To open an underwater vehicle on deck, its 80 kg bow is drawn forward on a 10 kg sliding cradle. Two parallel bars, 224 mm apart, guide and carry the cradle by plain plastic bearings that will be bored to suit, and a hand screw locks it by pressing on one bar's side. Each bar spans between two upright steel plates, 6.35 mm thick, whose facing sides are 1,161 mm apart; each plate has a 13.5 mm hole on the bar's axis, 66 mm above the deck. A bar takes half the load, at worst all on one bearing at mid-span, and should not sag more than 2.5 mm. Salt spray is constant. Four bars a year.

Half of 90 kg is 441 N. At mid-span it bends the bar with 441 × 1,161 / 4 = 128 N m.

Steel would be stiffer, but its paint would wear off under the bearings and it would rust. Anodised 6061 keeps a smooth, hard skin in salt spray. In 38.1 mm round, a stock size, the stress is 24 MPa and the sag 441 × 1,161³ / (48 × 69,000 × 103,400) = 2.0 mm, counted with free ends. A 32 mm bar would sag about 4 mm.

The drawn surface serves as it is, so the bar is only sawn to 1,161 mm, tapped and anodised. An M12 thread, 28 mm deep, in each end takes a bolt through the plate's hole. The bar then holds the plates apart, and nothing stands out of its sides to stop the cradle.

The part in CadQuery (millimetres):

```python
"""Guide bar."""

import cadquery as cq

CROSS_X = (-176, 985)
BAR_D = 38.1
PITCH = {3: 0.5, 4: 0.7, 5: 0.8, 6: 1, 8: 1.25, 10: 1.5, 12: 1.75}


def span(pair):
    return pair[1] - pair[0]


def tapped(body, face, thread, depth):
    """A thread of that depth; the drill goes three pitches further."""
    pitch = PITCH[thread]
    d = round(thread - pitch + 0.01, 1)
    return body.faces(face).workplane(origin=(0, 0, 0)).cboreHole(d, thread, depth, depth + 3 * pitch)


bar = cq.Workplane("XY").circle(BAR_D / 2).extrude(span(CROSS_X))
bar = tapped(bar, "<Z", 12, 28)
bar = tapped(bar, ">Z", 12, 28)

result = bar
```
